Behind each end of a floor robot's bumper we need a lever that pushes the bumper forward again after a knock and works a microswitch; one piece should serve both sides, whose layouts are mirror images, so 200,000 a year. Measured from its pivot, a plastic post 4.8 mm thick with 3.3 mm between its shoulder and an 8 mm washer, the bumper's inner wall touches at x 26, y -0.4 mm and moves up to 4 mm toward +y, while the switch leaf's tip waits at x 25.4, y 5.4, trips after about 2 mm and stands 3. A return spring of 0.4 mm wire hangs on a post at x 21, y 32 and pulls about 1.7 N when its ends are 30 mm apart; everything runs dry in house dust.

It has to slide on a plastic post and on the bumper without grease, so I mould it in acetal. It is a flat plate, 3 mm thick: turned over, it becomes its own mirror image, and it keeps 0.3 mm of play under the washer.

The long arm ends in a 3 mm radius centred 24 mm from the pivot. One side of that end rolls on the bumper and the other presses the leaf, after a gap of about 0.8 mm that keeps the leaf's travel to about 3 mm.

The short arm puts the spring's hole at x -0.5, y 11. That is 30 mm from the spring's post, and the pull passes 8.2 mm from the pivot: 1.7 x 8.2 = 14 N mm, or a little over 0.5 N at the tip. The hole is 1.6 mm, easy to hook. The hub is 8.6 mm across, so the washer bears on it fully, and its 5.1 mm bore turns freely on the tapered post.

CAD program (build123d, mm):

```python
"""Bumper lever. Flat, so that it serves both sides.

The origin is not the pivot but the axis of the side brush next to it; the pivot lies at x -12.5, y -23.5.
BRUSH_AT is that axis, measured from the robot's middle.
"""

import math
from build123d import *

DRAFT = 1.0
WALL = 2.0
LEAD_IN = 0.3
BODY_R = 150
BUMPER_Y = -2


def toward(start, length, angle):
    return start[0] + length * math.cos(math.radians(angle)), start[1] + length * math.sin(math.radians(angle))


def tan(angle):
    return math.tan(math.radians(angle))


BRUSH_AT = (84.5, -89)
LEVER_PIVOT = (-12.5, -23.5)
LEVER_TAIL = (-13, -12.5)
LEVER_TIP_R = 3
LEVER_T = 3
LEVER_TIP = (11.5, BUMPER_Y - math.sqrt((BODY_R - WALL - LEVER_TIP_R) ** 2 - (BRUSH_AT[0] + 11.5) ** 2) - BRUSH_AT[1])


def figure(points):
    """A polygon; a third number rounds that corner."""
    with BuildSketch() as sketch:
        Polygon(*[p[:2] for p in points], align=None)
        for x, y, radius in (p for p in points if len(p) > 2):
            fillet(sketch.vertices().sort_by_distance((x, y, 0))[0], radius)
    return sketch.sketch


def belt(circles, grow=0.0):
    """The outline that a band takes round circles (centre, radius), listed anticlockwise."""
    circles = [(at, r + grow) for at, r in circles]
    pairs = list(zip(circles, circles[1:] + circles[:1]))
    normals = [math.degrees(math.atan2(b[1] - a[1], b[0] - a[0]) - math.acos((ra - rb) / math.dist(a, b))) for (a, ra), (b, rb) in pairs]
    with BuildSketch() as sketch:
        with BuildLine():
            for k, ((a, ra), (b, rb)) in enumerate(pairs):
                CenterArc(a, ra, normals[k - 1], (normals[k] - normals[k - 1]) % 360)
                Line(toward(a, ra, normals[k]), toward(b, rb, normals[k]))
        make_face()
    return sketch.sketch


def pull(outline, z0, z1, draft=0.0, mode=Mode.ADD, plane=Plane.XY, places=((0, 0),), angles=(0,), blend=0.0):
    """Extrudes an outline from z0 to z1, at each place and angle; it narrows toward z1 by its draft, and blend rounds the edges there."""
    solid = extrude(outline, abs(z1 - z0), dir=(0, 0, 1), mode=Mode.PRIVATE).solid()
    if draft:
        solid = solid.draft(solid.faces().sort_by(Axis.Z)[1:-1], Plane.XY, draft)
    if blend:
        solid = solid.fillet(blend, solid.edges().group_by(Axis.Z)[-1])
    solid = solid if z1 > z0 else solid.mirror(Plane.XY)
    add([plane.location * Pos(*at, z0) * Rot(0, 0, angle) * solid for at in places for angle in angles], mode=mode)


def turn(profile, places=((0, 0),), mode=Mode.ADD, plane=Plane.XY):
    """Revolves a profile of (radius, height) about each place."""
    solid = revolve(Plane.XZ * figure(profile), Axis.Z, mode=Mode.PRIVATE)
    add([plane.location * Pos(*at) * solid for at in places], mode=mode)


def posts(places, d, z0, z1, draft=DRAFT, mode=Mode.ADD, plane=Plane.XY, tip=0.0, blend=0.0, root=0.0):
    """Round posts of diameter d at z0 that narrow toward z1; tip chamfers that end or blend rounds it, and root rounds them into a floor at z0."""
    r, way, flare = d / 2 - abs(z1 - z0) * tan(draft), math.copysign(1, z1 - z0), d / 2 + root + 0.1
    foot = [(0, z0 - 0.3 * way), (flare, z0 - 0.3 * way), (flare, z0), (d / 2, z0, root)] if root else [(0, z0), (d / 2, z0)]
    end = [(r, z1 - tip * way), (r - tip, z1)] if tip else [(r, z1, blend) if blend else (r, z1)]
    turn([*foot, *end, (0, z1)], places, mode, plane)


def holes(places, d, z0, z1, draft=0.0, lead=LEAD_IN, plane=Plane.XY, mode=Mode.SUBTRACT, blend=0.0):
    """Holes from their mouth at z0, which has a lead-in, to z1; blend rounds the corner of their floor."""
    mouth = [(d / 2 + lead, z0), (d / 2, z0 + math.copysign(lead, z1 - z0))] if lead else [(d / 2, z0)]
    corner = (d / 2 - abs(z1 - z0) * tan(draft), z1)
    turn([(0, z0), *mouth, (*corner, blend) if blend else corner, (0, z1)], places, mode, plane)


with BuildPart() as lever:
    pull(belt([(LEVER_PIVOT, 2.4), (LEVER_TIP, LEVER_TIP_R)]), 0, LEVER_T)
    pull(belt([(LEVER_PIVOT, 2.4), (LEVER_TAIL, 2)]), 0, LEVER_T)
    posts([LEVER_PIVOT], 8.6, 0, LEVER_T, 0)
    holes([LEVER_PIVOT], 5.1, 0, LEVER_T)
    holes([LEVER_TAIL], 1.6, 0, LEVER_T, lead=0)

result = lever.part
```
